- Carries one finger of a prosthetic hand on its chassis.
- Datum: the finger's hinge. x runs toward the fingertip, y toward the palm, z along the hinge.
- Hinge pin: 3 mm, turning here, fixed in two ears 15 mm apart. The finger bends 90° toward the palm.
- The finger's socket round the hinge has a radius of 8.8 mm, and a slot 4.4 mm wide in its back.
- Two metal cranks, 6.6 mm over both, turn with that pin. With the finger open, their back edge lies at y = −0.6 and must find a stop.
- A strut, 1.5 mm thick with eyes of 2.2 mm radius, is pinned at (4.3, −3.0) by a 2 mm pin.
- Chassis plate: back face at y = −4, front edge at x = −7.5. On its palm side a drive frame 14.4 mm wide ends at x = −7, solid from y = −1 to 2.95.
- M2.5 screws at x = −13.0 and −17.9 and 2 mm dowels at −9.4 and −21.5 join all three.
- Load: the hinge is pushed toward the wrist with 330 N in hard grips, and once with 1,470 N if the finger is wrenched free.
- 400 a year.

The 1,470 N push decides the material and the shape. A tail on the plate's back, 12 × 3.2 mm with its back corners rounded off, lies 5.5 mm off the hinge's line. Alone it would bend with 8.1 N m, about 510 MPa at its palm face across the front dowel's hole, and the direct push makes that 560 MPa, past the 503 MPa that 7075 yields at. So the neck ends square at x = −7 and butts on the drive frame, which takes the push straight.

I mill it from 7075 from both sides and from the palm side. The visible end is a ball of 8.5 mm radius, 14.6 mm wide, with 0.2 mm a side in the ears. A tongue 3.8 mm wide and 9.5 mm in radius stands out of it.

An 8.6 mm pocket lets the cranks swing, and its ledge at y = −0.6 stops them. A 2 mm slit takes the strut. The hinge bore is 3.02 mm. The dowel holes are placed to 0.01 mm, so that the knuckle and its frame line up.

The model, in CadQuery:

```python
"""Knuckle."""

import math
import cadquery as cq

PIN_RUN = 0.02  # a pin's hole is this much over size where the pin turns: the play of all pins adds up at the fingertip
FAR = 60  # a cut that runs right through
CLEAR = {2: 2.2, 2.5: 2.7, 3: 3.2}  # clearance holes, ISO 273 fine
CRANK_BACK = -0.6  # the y of the cranks' back edge
BALL, PIN, TONGUE, ANCHOR = 8.5, 3, 9.5, (5.2, -35)
TONGUE_W, NECK_STEP = 3.8, 0.1
KNUCKLE_W, TONGUE_END, CUTTER_R, TAIL_FILLET = 14.6, -1.2, 1.6, 0.5  # over its milled flats a knuckle has 0.2 a side in the ears
CRANK_POCKETS, CRANK_POCKET_W = [(-6, 2.9, -1.7), (-2.4, 2.3, -2.9)], 8.6  # in a knuckle: x from, x to, floor
KNUCKLE_SLITS = [(1.6, 12, -4.7), (1.6, 7.2, -5.4)]  # for the strut and for its eye: x from, x to, floor
LINK_PIN = 2
STRUT_SLOT = 2
SCREW_Y, BEARING_X = 6.5, 24.7  # the finger drives in the hand
PLATE_Y, PLATE_T = -1, 3  # the chassis plate's palm side
MOUNT_SCREW = 2.5
MOUNT_DOWEL = 2
FRAME_FRONT, FRAME_FLOOR = -17.7, -3.55
FRAME_SCREWS, FRAME_DOWELS = (-11.7, -6.8), (-15.3, -3.2)
TAIL_L, TAIL_W, TAIL_T = 23.8, 12, 3.2  # of a knuckle, on the back of the plate


def polar(radius, angle):
    return radius * math.cos(math.radians(angle)), radius * math.sin(math.radians(angle))


def on_sphere(radius, x):
    """The height of a sphere's section at x."""
    return math.sqrt(radius**2 - x**2)


NECK_L, KNUCKLE_TOP, TAIL_TOP = BEARING_X + FRAME_FRONT, SCREW_Y + FRAME_FLOOR, PLATE_Y - PLATE_T
LEDGE = (CRANK_POCKETS[0][1], CRANK_BACK)  # the cranks of the open finger stop on it


def run_out(x, y, step):
    """The cutter's run-out at the foot of a step that rises toward the back from a corner: its foot and its top."""
    return (x - math.sqrt(step * (2 * CUTTER_R - step)), y), (x, y - step)


def knuckle_outline():
    """Side view of a knuckle: tail, neck, tongue and ledge."""
    tail_back = TAIL_TOP - TAIL_T
    neck = run_out(-NECK_L, tail_back, BALL + tail_back)
    tongue = run_out(TONGUE_END, -BALL, on_sphere(TONGUE, TONGUE_END) - BALL)
    nose = (on_sphere(TONGUE, LEDGE[1]), LEDGE[1])
    return (
        cq.Workplane("XY", origin=(0, 0, -KNUCKLE_W / 2))
        .moveTo(*nose)
        .lineTo(*LEDGE)
        .lineTo(LEDGE[0], KNUCKLE_TOP)
        .lineTo(-NECK_L, KNUCKLE_TOP)
        .lineTo(-NECK_L, TAIL_TOP)
        .lineTo(-TAIL_L, TAIL_TOP)
        .lineTo(-TAIL_L, tail_back)
        .lineTo(*neck[0])
        .radiusArc(neck[1], CUTTER_R)
        .lineTo(*tongue[0])
        .radiusArc(tongue[1], CUTTER_R)
        .radiusArc(nose, -TONGUE)
        .close()
    )


def drill(plane, points, d):
    """Round cutters that run right through, square to a plane."""
    return cq.Workplane(plane).workplane(offset=-FAR).pushPoints(points).circle(d / 2).extrude(2 * FAR)


def make_knuckle():
    neck = cq.Workplane("YZ", origin=(-TAIL_L, 0, 0)).circle(BALL - NECK_STEP).extrude(TAIL_L)
    tongue = cq.Workplane("XY").box(2 * FAR, 2 * FAR, TONGUE_W)
    tail_sides = (
        cq.Workplane("YZ", origin=(-NECK_L, 0, 0))
        .pushPoints([(0, side * (TAIL_W + FAR) / 2) for side in (-1, 1)])
        .rect(2 * FAR, FAR)
        .extrude(-FAR)
    )
    knuckle = (
        cq.Workplane("XY")
        .sphere(BALL)
        .union(neck)
        .union(tongue)
        .intersect(knuckle_outline().extrude(KNUCKLE_W))
        .cut(tail_sides)
    )
    knuckle = (
        knuckle.edges("|Z")
        .edges(cq.selectors.NearestToPointSelector((-NECK_L, TAIL_TOP, 0)))
        .fillet(TAIL_FILLET)
    )
    knuckle = knuckle.cut(
        cq.Workplane("XY")
        .box(FAR, FAR, CRANK_POCKET_W, centered=(False, False, True))
        .translate((0, LEDGE[1], 0))
    )

    for cuts, width in ((CRANK_POCKETS, CRANK_POCKET_W), (KNUCKLE_SLITS, STRUT_SLOT)):
        for start, end, floor in cuts:
            pocket = cq.Sketch().rect(width, end - start).vertices().fillet(STRUT_SLOT / 2 - 0.001)
            knuckle = knuckle.cut(
                cq.Workplane("ZX", origin=((start + end) / 2, floor, 0)).placeSketch(pocket).extrude(FAR)
            )

    knuckle = knuckle.cut(drill("XY", [(0, 0)], PIN + PIN_RUN))
    knuckle = knuckle.cut(drill("XY", [polar(*ANCHOR)], LINK_PIN))
    for places, d in ((FRAME_SCREWS, CLEAR[MOUNT_SCREW]), (FRAME_DOWELS, MOUNT_DOWEL)):
        knuckle = knuckle.cut(drill("XZ", [(-BEARING_X - x, 0) for x in places], d))
    return knuckle


result = make_knuckle()
```
